- Hand knob for a radio's volume, tuning and band controls: 3 a set, 60,000 a year.
- Datum: the front panel's face and the shaft's axis.
- Shaft: 6 mm, ending 11 in front of the panel, with a flat 2.5 from the axis over at least its last 10 mm. The panel's hole is 10.
- A stock brass hub, knurled outside, 14 in diameter and 11 long, bore 6, with an M4 set screw 4 from one end, makes the grip on the shaft. It must not turn or work loose.
- A bright ring, 25 outside, 22 inside and 0.5 thick, decorates the front.
- Neighbours: the next knob's axis is 69 away; the dial's frame starts 27 above the axis.
- Pushes up to 30 N in any direction; fingers, dust, room air. The set screw must not show from the front.

Sixty thousand a year with a grip, a decorated face and a metal hub points to compression-moulded phenolic, with the hub moulded in.

At 41 across, the knob gives the fingers leverage and leaves 28 mm to its neighbour and 6.5 to the dial's frame. Twelve lobes give grip. The sides taper by about 3° so that it leaves the mould.

Behind, a neck 25 wide and 3 long surrounds the hub with 5.5 mm of wall, against cracking as the phenolic shrinks on the brass. It ends 1 mm in front of the panel, so the knob doesn't rub. The hub then puts the screw 8 mm from the panel, on the flat and 3 mm from the shaft's end. A tapered hole in the side lets the key in and can't be seen from the front.

The lobes stand 1.5 mm above the face. The ring lies between them and the raised edge of a shallow dish, which centres it, and the lobes guard it from knocks.

The part in FreeCAD (millimetres):

```python
"""Knob. The origin is on the shaft's axis, 4 mm in front of the panel's face; z points away from the panel."""

from math import radians, sin, sqrt, tan

import FreeCAD as App
import Part
from FreeCAD import Vector

GLUE = 0.1
CLEAR_4 = 4.5
KNOB_D, KNOB_H, KNOB_FACE, LOBES, KNOB_RING = 41, 14, 12.5, 12, (25, 22)
BRASS_T = 0.5
DRAFT = tan(radians(1.5))
HUB_D = 25
NECK_L = 3
INSERT_D = 14
INSERT_Z = (-7, 4)
KNOB_INSERT = Vector(0, 0, -NECK_L - INSERT_Z[0])
AXIS = Vector(0, 0, 1)


def key_hole():
    """The tapered hole through which a key reaches the set screw."""
    return Part.makeCone(CLEAR_4 / 2, CLEAR_4 / 2 + 0.8, 80, Vector(0, 0, 0), Vector(0, -1, 0))


def insert_room(place):
    room = Part.makeCylinder(INSERT_D / 2, INSERT_Z[1] - INSERT_Z[0], Vector(0, 0, INSERT_Z[0]))
    return room.fuse(key_hole()).translated(place)


def rounded(before, corner, after, radius):
    """The arc that rounds a corner between its two neighbouring points."""
    a = (before - corner).normalize()
    b = (after - corner).normalize()
    half = a.getAngle(b) / 2
    return Part.Arc(
        corner + a * (radius / tan(half)),
        corner + (a + b).normalize() * (radius / sin(half) - radius),
        corner + b * (radius / tan(half)),
    )


outer, hollow = KNOB_D / 2, KNOB_RING[0] / 2 + 0.5
corners = [
    Vector(hollow - 1, 0, 0),
    Vector(outer, 0, 0),
    Vector(outer - KNOB_H * 2 * DRAFT, 0, KNOB_H),
    Vector(hollow, 0, KNOB_H),
]
outer_arc = rounded(corners[1], corners[2], corners[3], 3.4)
inner_arc = rounded(corners[2], corners[3], corners[0], 3.4)
section = Part.Face(Part.Wire([
    outer_arc.toShape(),
    Part.makeLine(outer_arc.EndPoint, inner_arc.StartPoint),
    inner_arc.toShape(),
    Part.makePolygon([inner_arc.EndPoint, corners[0], corners[1], outer_arc.StartPoint]),
]))
lobe = section.revolve(Vector(0, 0, 0), AXIS, 360 / LOBES - 1)
ends = [
    f for f in lobe.Faces
    if isinstance(f.Surface, Part.Plane) and abs(f.normalAt(0, 0).z) < 1e-6
]
lobe = lobe.makeFillet(1.4, [e for f in ends for e in f.Edges if e.CenterOfMass.z > 0.1])
lobes = [
    lobe.rotated(Vector(0, 0, 0), AXIS, 180 / LOBES + 0.5 + i * 360 / LOBES)
    for i in range(LOBES)
]

# dish
dish_start = Vector(0, 0, KNOB_FACE - 1)
dish_end = Vector(KNOB_RING[1] / 2 - GLUE, 0, KNOB_FACE + BRASS_T)
chord = dish_end - dish_start
sagitta = 40 - sqrt(40**2 - (chord.Length / 2) ** 2)
dish_middle = (dish_start + dish_end) * 0.5 + Vector(chord.z, 0, -chord.x).normalize() * sagitta
dish = Part.Arc(dish_start, dish_middle, dish_end)

# the outer rim of the face
face_start = Vector(KNOB_RING[1] / 2 - GLUE, 0, KNOB_FACE)
skirt_end = Vector(outer - 1, 0, 0)
rim = rounded(face_start, Vector(outer - 1 - KNOB_FACE * 2 * DRAFT, 0, KNOB_FACE), skirt_end, 2)

profile = Part.Wire([
    dish.toShape(),
    Part.makePolygon([dish_end, face_start, rim.StartPoint]),
    rim.toShape(),
    Part.makePolygon([
        rim.EndPoint,
        skirt_end,
        Vector(HUB_D / 2, 0, 0),
        Vector(HUB_D / 2 - 0.1, 0, -NECK_L),
        Vector(0, 0, -NECK_L),
        dish_start,
    ]),
])
knob = Part.Face(profile).revolve(Vector(0, 0, 0), AXIS, 360)
knob = knob.multiFuse(lobes).removeSplitter()
knob = knob.cut(insert_room(KNOB_INSERT))

result = knob
Part.show(result)
```
